A gear motor closes an underwater gripper through this screw, inside a dry tube. Distances are from the front face of a fixed bearing wall.

- The wall is 4 mm thick, with a thrust ball bearing of 10 x 18 x 5.5 mm on each side. The screw is pulled forward in closing and pushed back in opening. A 9 mm long locking nut, on the screw's own thread, sets the front bearing.
- Motor: 0.9 N m at 200 rpm, mounting face 32 mm behind, with a 22 mm boss that stands 2.5 mm forward, and an 8 mm shaft that has a flat and reaches 20 mm forward. The chamber round it is 19 mm across, with a key hole 21 mm behind the datum.
- The drive nut has 31 mm of thread. Its rear face moves from 31 to 16 mm ahead of the wall, in 3 s at most.
- Pull: 950 N lasting, 1,700 N peak. The load must not turn the screw back.
- 100 a year.

The thread decides the grip. With a 10 mm trapezoidal thread of 2 mm lead, efficiency is about 0.34, and the motor gives 2π x 0.9 x 0.34 / 0.002 = 960 N. A 3 mm lead would give only about 840 N. The 4° lead angle is well under the friction angle, so the screw holds by itself, and 15 mm takes less than 2.5 s.

I turn screw and coupling as one piece of 303, which saves a joint. The rear end is 17 mm across: its shoulder bears on the rear bearing in closing, and an 8.03 mm socket takes the motor's shaft. An M4 set screw presses on the flat, in line with the key hole.

A plain 10 mm journal carries both bearings. The groove where the thread runs out is the weakest section, 7.4 mm across; 1,700 N gives 40 MPa there. This groove is 3.65 mm wide and runs 0.5 mm under the front bearing's washer, which keeps 1.1 mm of its 1.6 mm on the journal. With a groove that ends flush with the bearing, 5.5 mm ahead of the wall, the locking nut's thread, 8 mm inside, would stop there on the end of the journal, and bearings and wall that measure even slightly under 15 mm together would stay loose. The 0.5 mm lets the nut close on them down to 14.5 mm. The tip ends 43 mm ahead of the wall, so 12 mm of thread stays in the nut when the jaws are open.

The model, in build123d:

```python
"""Lead screw. Lead 2; its rear end is the coupling for the motor's shaft.
z runs to the rear, and the front face of the bearing wall lies at z = 134 (BLOCK_Z)."""

from build123d import *

LEAD_D = 10
SCREW_TIP = 91
BLOCK_Z = 134
BLOCK_L = 32
BLOCK_WALL = 4
THRUST_T = 5.5
COUPLING_D, COUPLING_END, SET_SCREW_Z = 17, 163, 155
MOTOR_Z = BLOCK_Z + BLOCK_L
MOTOR_SHAFT = 8
MOTOR_SHAFT_L = 20
UP = (Align.CENTER, Align.CENTER, Align.MIN)
CUT = Mode.SUBTRACT


def half_section(points):
    """The half section of a round piece, from (diameter, z) corners."""
    with BuildSketch(Plane.XZ) as section:
        Polygon(*[(d / 2, z) for d, z in points], align=None)
    return section.sketch


def facing(at, way, x_dir=None):
    """A place whose z points along way."""
    return Location(Plane(at, x_dir, way) if x_dir else Plane(at, z_dir=way))


def drilled(at, way, d, depth):
    with Locations(facing(at, way)):
        Cylinder(d / 2, depth, align=UP, mode=CUT)


def groove(z, width, d_in, d_out, mode=CUT):
    """A ring-shaped groove from z upward."""
    revolve(half_section([(d_in, z), (d_out, z), (d_out, z + width), (d_in, z + width)]), Axis.Z, mode=mode)


THRUST_FRONT, THRUST_REAR = BLOCK_Z - THRUST_T, BLOCK_Z + BLOCK_WALL + THRUST_T
SCREW_OUTSIDE = [(LEAD_D - 2.6, SCREW_TIP), (LEAD_D, SCREW_TIP + 1.3), (LEAD_D, THRUST_REAR), (COUPLING_D, THRUST_REAR), (COUPLING_D, COUPLING_END - 0.5), (COUPLING_D - 1, COUPLING_END)]
SCREW_RELIEF = (THRUST_FRONT - 3.15, 3.65, LEAD_D - 2.6)  # ends 0.5 under the front bearing's washer, so that the locking nut can take up play
SOCKET_DEPTH = COUPLING_END - MOTOR_Z + MOTOR_SHAFT_L + 0.5

with BuildPart() as screw:
    revolve(half_section([(0, SCREW_TIP), *SCREW_OUTSIDE, (0, COUPLING_END)]), Axis.Z)
    groove(*SCREW_RELIEF, COUPLING_D)
    drilled((0, 0, COUPLING_END), (0, 0, -1), MOTOR_SHAFT + 0.03, SOCKET_DEPTH)
    drilled((0, 0, SET_SCREW_Z), (0, 1, 0), 4, COUPLING_D)

result = screw.part
```
